This cover closes off a control board that switches 230 V in a station that also holds water. Datum: the deck's top face is z 0; x and y are the station's, in mm.
- Board: 92 × 60, centred at (−22, 157), underside at z 7.
- Deck bosses: 6 across at the top and 6.15 at the foot, tops at z 7, pilot holes 2.3, at (−75.8, 138) and (−8, 119.2).
- Leads are plugged in before the cover goes on from above. They leave below z 35: a 6 mm mains cord at the −x side, y 169; two 3.6 mm mains leads in front near x −58; thin leads in front near x 2 and at the +x side near y 165 and 182.
- Free room: x −85 to 33, y 114 to 191.5, except for two screw ears of the air box, at x −76 and 25, each 9.4 wide and 9 high, which reach y 123.6. From z 32 up, the bag chamber also fills it left of x −80, as far as y 150.
- It must keep drips from above off the board, and must not feed a fire. The station's shell keeps fingers out.
- Needed: 60,000 a year.

Mains under the cover decides the material: flame-retardant ABS, injection moulded. It is a plain box, 98 × 66 mm at its foot and 38 high, with walls and roof of 1.8 mm. That leaves about 1 mm round the board's edge.

The leads are already in place when the cover comes down, so every passage is a slot open at the bottom, never a hole. There are five, 8 to 16 mm wide, and none rises above z 35, so the roof stays whole against drips. Two hollow ears drop over the deck's bosses and rest on their tops, each with a 3.2 mm screw hole. With 1° of draft and all slots running to the lower edge, the box leaves a two-part mould without side cores.

The model, in FreeCAD:

```python
"""Board hood. Here z counts from the floor under the station: the deck's top face, the brief's z 0, is at 120."""

import math
import FreeCAD as App
import Part
from FreeCAD import Vector

DRAFT = 1
THIN = 2
BIG = dict(hole=3.2)  # thread-forming screws
BASE_TOP = 120
BOARD_HOOD, BOARD_HOOD_TOP, BOARD_HOOD_SCREWS = (-71, 27, 124, 190), 158, [(-75.8, 138), (-8, 119.2)]
PUMP_Z = 127


def slope(angle):
    return math.tan(math.radians(angle))


def rect(x0, x1, y0, y1, z, r=0):
    """A rectangle at height z, its corners rounded by r."""
    if r:
        return hull(z, (x0 + r, y0 + r, r), (x1 - r, y0 + r, r), (x1 - r, y1 - r, r), (x0 + r, y1 - r, r))
    corners = [(x0, y0), (x1, y0), (x1, y1), (x0, y1), (x0, y0)]
    return Part.makePolygon([Vector(x, y, z) for x, y in corners])


def hull(z, *circles):
    """The outline drawn taut at height z round circles (x, y, r), which are given anticlockwise."""
    ways, edges = [], []
    for (x0, y0, r0), (x1, y1, r1) in zip(circles, circles[1:] + circles[:1]):
        ways.append(math.atan2(y1 - y0, x1 - x0) - math.acos((r0 - r1) / math.hypot(x1 - x0, y1 - y0)))
    on = lambda c, a: Vector(c[0] + c[2] * math.cos(a), c[1] + c[2] * math.sin(a), z)
    for k, circle in enumerate(circles):
        start, turn = ways[k - 1], (ways[k] - ways[k - 1]) % math.tau
        edges.append(Part.Arc(*(on(circle, start + turn * t) for t in (0, 0.5, 1))).toShape())
        edges.append(Part.LineSegment(on(circle, ways[k]), on(circles[(k + 1) % len(circles)], ways[k])).toShape())
    return Part.Wire(edges)


def block(x0, x1, y0, y1, z0, z1, r=0):
    """A block from z0 up to z1, narrowing by the draft."""
    by = (z1 - z0) * slope(DRAFT)
    top = rect(*inset((x0, x1, y0, y1), by), z1, r - by if r else 0)
    return Part.makeLoft([rect(x0, x1, y0, y1, z0, r), top], True, True)


def lug(box, x, y, z0, z1):
    """A screw's lug, reaching to the nearest wall of the box and narrowing by the draft."""
    wall_x, wall_y = min(max(x, box[0]), box[1]), min(max(y, box[2]), box[3])
    by = (z1 - z0) * slope(DRAFT)
    outlines = [hull(z, (x, y, 4.5 - d), (wall_x, wall_y, 4.6 - d)) for z, d in ((z0, 0), (z1, by))]
    return Part.makeLoft(outlines, True, True)


def post(x, y, d, z0, z1, draft=0):
    """A round boss or hole of diameter d at z0."""
    if draft:
        return Part.makeCone(d / 2, d / 2 - (z1 - z0) * slope(draft), z1 - z0, Vector(x, y, z0))
    return Part.makeCylinder(d / 2, z1 - z0, Vector(x, y, z0))


def holes(points, d, z0, z1):
    return [post(x, y, d, z0, z1) for x, y in points]


def inset(box, by):
    return box[0] + by, box[1] - by, box[2] + by, box[3] - by


def hood(box, top, screws, slots):
    """A flame-retardant cover, open below, with a slot (x, y, width, top) where leads pass its wall."""
    cover = block(*box, BASE_TOP, top, 2.8)
    cover = cover.multiFuse([lug(box, x, y, BASE_TOP, PUMP_Z + THIN) for x, y in screws]).removeSplitter()
    cuts = [block(*inset(box, 1.8), BASE_TOP, top - 1.8, 1)]
    cuts += [post(x, y, 6.8, BASE_TOP, PUMP_Z, DRAFT) for x, y in screws]
    cuts += holes(screws, BIG["hole"], PUMP_Z - 1, PUMP_Z + 3)
    for x, y, wide, z in slots:
        dx, dy = (3.5, wide / 2) if x in box[:2] else (wide / 2, 3.5)
        cuts.append(block(x - dx, x + dx, y - dy, y + dy, BASE_TOP, z))
    for tool in cuts:
        cover = cover.cut(tool)
    return cover.removeSplitter()


x0, x1, y0, _ = BOARD_HOOD

result = hood(BOARD_HOOD, BOARD_HOOD_TOP, BOARD_HOOD_SCREWS, [(x0, 169, 14, 155), (-58, y0, 16, 155), (2, y0, 9, 150), (x1, 182, 8, 146), (x1, 165, 8, 155)])
Part.show(result)
```
